Background: an aluminium piston runs in a polished stainless barrel and must never touch it. A separate ring on the piston has to carry the side load.

- Barrel bore: 16 mm.
- Seat on the piston: 13.9 mm across and 4.5 wide, between two lands of 15.4 mm that stand 4.6 mm apart. The ring goes on from the end before the second land is fitted.
- Side load: 70 N at most.
- Motion: 120 mm strokes at 500 mm/s, lightly greased.
- Temperature: 20 to 100 °C, without jamming.
- Quantity: 800 a year.

PTFE with 25% carbon slides on stainless steel with little grease and stands 100 °C. The ring is turned and parted from rod, which suits so small a number.

It fills the seat's 4.5 mm width. With its edges broken, 4.1 mm bears, so 70 N gives 70 / (15.94 x 4.1) = 1.1 MPa. The outside is 15.94 mm, 0.03 mm clear of the bore on each side, while the lands stay 0.3 mm clear.

Heat decides the last feature. Warmed by 80 K, a closed ring would grow by about 0.15 mm across, more than its 0.06 mm of play, and would jam. A slit of 1.6 mm lets it grow around its rim instead, where it needs about 0.5 mm.

CAD program (build123d, mm):

```python
"""Guide ring."""

from build123d import *

EDGE = 0.2
SKIRT_D = 13.9
GUIDE_D = 15.94
GUIDE_L = 4.5
GUIDE_SLIT = 1.6  # the ring grows 0.6 round its rim at 120 C
UP = (Align.CENTER, Align.CENTER, Align.MIN)

with BuildPart() as ring:
    Cylinder(GUIDE_D / 2, GUIDE_L, align=UP)
    chamfer(ring.edges().filter_by(GeomType.CIRCLE), EDGE)
    Cylinder(SKIRT_D / 2, GUIDE_L, align=UP, mode=Mode.SUBTRACT)
    with Locations((GUIDE_D / 2, 0, 0)):
        Box(GUIDE_D / 2, GUIDE_SLIT, GUIDE_L, align=UP, mode=Mode.SUBTRACT)

result = ring.part
```
